On the end of a cam shaft, this piece tells a slotted photo sensor whether a nip is open or shut, two positions half a turn apart. The shaft is 7.94 mm in diameter with a 2.5 mm cross hole 4.25 mm inboard of the sensor slot's centre; at both positions that hole lies 10 degrees from level, rising toward the sensor, which stands on the left as one faces this end of the shaft, and the sensor looks level with the axis. The sensor's body starts 7 mm from the axis and extends 7 mm to each side of the centre of its slot, which is 5 mm wide with its floor at 13.5 mm; the shaft floats 0.6 mm endwise. It works in warm air near a fuser, and 6,000 are needed a year.

Two signals half a turn apart call for a half disc, whose two edges cross the beam at the two positions. The edges are turned 10 degrees from the cross hole to make them level there.

The vane has a radius of 12 mm, so it enters the slot by 5 mm and stays 1.5 mm off its floor. At 1.5 mm thick it leaves 1.75 mm on each side, well over the shaft's float.

The hub runs beside the sensor's body, so it is held to 12 mm in diameter, 1 mm clear. It is 7 mm long, with the cross hole in its middle.

It is moulded in glass-filled PBT for the heat. The vane's flat face is the parting, and hub and bore have slight draft from it. The cross hole is drilled afterwards, which saves a slide in the mould.

The part in CadQuery (millimetres):

```python
"""Flag. A half disc about z = 0, the centre of the sensor's slot, with its hub below, which is inboard.

The shaft's axis is z and the cross hole runs along x; the edges are turned 10 degrees from it, and so lie level at both positions.
"""

import cadquery as cq

SHAFT_D = 5 / 16 * 25.4  # bright bar
SHAFT_BORE = 8.05  # at the vane's flat face; the draft widens it toward the hub's end
HUB_PIN_D = 2.5  # ISO 8752
FLAG_R = 12
FLAG_T = 1.5
FLAG_HUB = (12, 7)  # diameter, length
LEVER_DROP = 10  # degrees
DRAFT = 1
FLAG_PIN_Z = -(FLAG_T + FLAG_HUB[1]) / 2

hub_d, hub_l = FLAG_HUB

vane = (
    cq.Workplane("XY")
    .transformed(rotate=(0, 0, LEVER_DROP))
    .moveTo(-FLAG_R, 0)
    .threePointArc((0, -FLAG_R), (FLAG_R, 0))
    .close()
    .extrude(FLAG_T / 2, both=True)
)
hub_top = cq.Workplane("XY").circle(hub_d / 2).extrude(FLAG_T / 2, both=True)
hub = (
    cq.Workplane("XY", origin=(0, 0, -FLAG_T / 2))
    .circle(hub_d / 2)
    .extrude(-hub_l, taper=DRAFT / 2)
)
bore = (
    cq.Workplane("XY", origin=(0, 0, FLAG_T / 2))
    .circle(SHAFT_BORE / 2)
    .extrude(-FLAG_T - hub_l, taper=-DRAFT / 2)
)
cross_hole = (
    cq.Workplane("YZ", origin=(0, 0, FLAG_PIN_Z))
    .circle(HUB_PIN_D / 2)
    .extrude(SHAFT_D, both=True)
)

result = vane.union(hub_top).union(hub).cut(bore).cut(cross_hole)
```
